A small motor drives a planetary gearhead. One piece joins the two on a common axis. Datum: the ring gear's rear face, z = 0, positive toward the gearhead.

- Ring gear: 52 mm outside, with a recess of 49.5 mm, 1.7 mm deep, in its rear face.
- Four M3 screws on a 44 mm circle, at 0, 90, 180 and 270 degrees, clamp the gearhead. Their tips reach z = -6.5.
- A thrust washer, 35 x 20 x 1, lies on this piece at z = 1.5. Nothing may stand above that.
- Motor: front face at z = -10.5, 63 mm across, with a pilot of 24.97 mm, 2 mm high. It has four M4 threads, 11 deep, on a 36 mm circle at 45 degrees to the M3 screws.
- The motor's 8 mm shaft turns in the middle.
- Load: a 1.3 kg motor hangs on it, with 0.66 N m of reaction.
- Hosed down in use; joints get liquid sealant.
- 3,000 a year.

Two registers on one axis and two bolt circles make this a turned piece: 6061-T6 bar, with the holes milled after. At 3,000 a year a simple ring doesn't earn a casting tool.

The front spigot is 49.47 mm, a 0.03 mm slip in the recess. It is 1.5 mm high in 1.7 mm of depth, so the joint closes on the rim and not on the spigot. One 25 mm bore runs right through; it takes the motor's pilot and lets the shaft pass.

The M4 screws to the motor have to disappear under the thrust washer. Their counterbores are 7.5 mm wide and 7 mm deep, so a 4 mm head ends 3 mm below the spigot's face, over a 5 mm floor. The M3 holes are threaded right through and hold 8 mm of each screw.

Outside, a cone leads from 55 mm at the ring gear to the motor's 63 mm over 2.5 mm.

CAD program (CadQuery, mm):

```python
"""Gearhead adapter."""

import cadquery as cq

CLEAR = {2.5: 2.7, 3: 3.4, 4: 4.5}
MOUTH = 0.3

SLIP = 0.03
A_MOTOR_D = 63
A_ADAPTER_L = 10.5
A_REGISTER = 49.5
A_SPIGOT_L = 1.5
A_MOTOR_PILOT = 25
A_BOLTS = 44
A_ADAPTER = [(A_MOTOR_PILOT, A_SPIGOT_L), (A_REGISTER - SLIP, A_SPIGOT_L), (A_REGISTER - SLIP, 0), (55, 0), (A_MOTOR_D, -2.5),
             (A_MOTOR_D, -A_ADAPTER_L), (A_MOTOR_PILOT, -A_ADAPTER_L)]
A_MOTOR_BOLTS = 36
A_ADAPTER_THREADS = 3

# (diameter, z) points of the turned outline
adapter = (
    cq.Workplane("XZ")
    .polyline([(d / 2, z) for d, z in A_ADAPTER])
    .close()
    .revolve(360, (0, 0, 0), (0, 1, 0))
)
adapter = adapter.faces(">Z").edges().chamfer(0.3)
adapter = adapter.faces("<Z").edges(cq.selectors.RadiusNthSelector(-1)).chamfer(0.4)
adapter = adapter.faces("<Z").edges(cq.selectors.RadiusNthSelector(0)).chamfer(0.5)

adapter = (
    adapter.faces(">Z").workplane(origin=(0, 0, 0))
    .polarArray(A_MOTOR_BOLTS / 2, 45, 360, 4)
    .cboreHole(CLEAR[4], 7.5, 7)
)
result = (
    adapter.faces(">Z").workplane(origin=(0, 0, 0))
    .polarArray(A_BOLTS / 2, 0, 360, 4)
    .cskHole(A_ADAPTER_THREADS, A_ADAPTER_THREADS + 2 * MOUTH, 90)
)
```
